Under the mains transformer of a tuner, something has to carry its weight past the circuit board into the steel floor.

The transformer weighs 0.33 kg, with its centre of mass 22 mm above the board. Its feet have screw holes 60 mm apart, front to back. The board is 1.6 mm thick, has matching 3.4 mm holes, and must lie 10 mm above the floor. The floor is 0.8 mm sheet with two 3.4 mm holes on the same line, 13 mm either side of the transformer's middle, reached from below. Feet are 1.2 mm thick.

Soldered pins, some at mains voltage, stick out 1.4 mm under the board, 19 mm to the left and right of the line. The board's front edge is 40 mm ahead of the middle.

In its carton the set may see 50 g in any direction, so 160 N here. 30,000 a year.

Next to mains pins the support should insulate and not feed a fire, so it is flame-retardant ABS (V0), injection moulded.

It is a block 14 × 74 mm and 10 mm high, the height the board needs. It is hollow from below, with 2 mm walls and top, so nothing thick can sink. Four bosses inside, 6.2 mm across at the floor, take tapping screws: two from above at ±30 mm, two from below at ±13 mm. Their holes run right through and taper from 2.5 to 2.3 mm, so one core forms each. All upright faces have 0.6° of draft.

Sideways shock is the worst case. Without help from the board, the block tips about its edge, 7 mm from the screws: 160 · 33.6 / 7 = 770 N on the two floor screws. An 8 mm screw holds 7.2 mm of plastic, so the thread sees 385 / (π · 3 · 7.2) = 5.7 MPa in shear, which ABS bears.

The model, in FreeCAD:

```python
"""Transformer support."""

import math
import FreeCAD as App
import Part
from FreeCAD import Vector

WALL, DRAFT = 2, 0.6  # mm and degrees
M3_PILOT = 2.4
POST_H = 10
TRANSFORMER_EARS = 30
SUPPORT_SCREWS = 13
LEAN = math.tan(math.radians(DRAFT))
SUPPORT_W, SUPPORT_L = 14, 2 * TRANSFORMER_EARS + 14


def drafted_block(width, length, radius, height):
    """Block with rounded corners, narrowing upwards by the draft."""
    x, y = width / 2 - radius, length / 2 - radius
    top = radius - height * LEAN
    across = Part.Face(Part.makePolygon([
        Vector(-x - radius, -y, 0),
        Vector(x + radius, -y, 0),
        Vector(x + top, -y, height),
        Vector(-x - top, -y, height),
        Vector(-x - radius, -y, 0),
    ])).extrude(Vector(0, 2 * y, 0))
    along = Part.Face(Part.makePolygon([
        Vector(-x, -y - radius, 0),
        Vector(-x, y + radius, 0),
        Vector(-x, y + top, height),
        Vector(-x, -y - top, height),
        Vector(-x, -y - radius, 0),
    ])).extrude(Vector(2 * x, 0, 0))
    corners = []
    for angle, cx, cy in ((0, x, y), (90, -x, y), (180, -x, -y), (270, x, -y)):
        corner = Part.makeCone(radius, top, height, Vector(0, 0, 0), Vector(0, 0, 1), 90)
        corner.rotate(Vector(0, 0, 0), Vector(0, 0, 1), angle)
        corner.translate(Vector(cx, cy, 0))
        corners.append(corner)
    return across.multiFuse([along] + corners).removeSplitter()


outline = drafted_block(SUPPORT_W, SUPPORT_L, 3, POST_H)
cavity = drafted_block(SUPPORT_W - 2 * WALL, SUPPORT_L - 2 * WALL, 1, POST_H - WALL)
screws = [Vector(0, s * y, 0) for s in (-1, 1) for y in (TRANSFORMER_EARS, SUPPORT_SCREWS)]

posts = [Part.makeCone(3.1, 3.1 + POST_H * LEAN, POST_H, p) for p in screws]
pilot_r = (M3_PILOT + POST_H * LEAN) / 2
pilots = [Part.makeCone(pilot_r, pilot_r - POST_H * LEAN, POST_H, p) for p in screws]

support = outline.cut(cavity).multiFuse(posts).removeSplitter()
for pilot in pilots:
    support = support.cut(pilot)

result = support
Part.show(result)
```
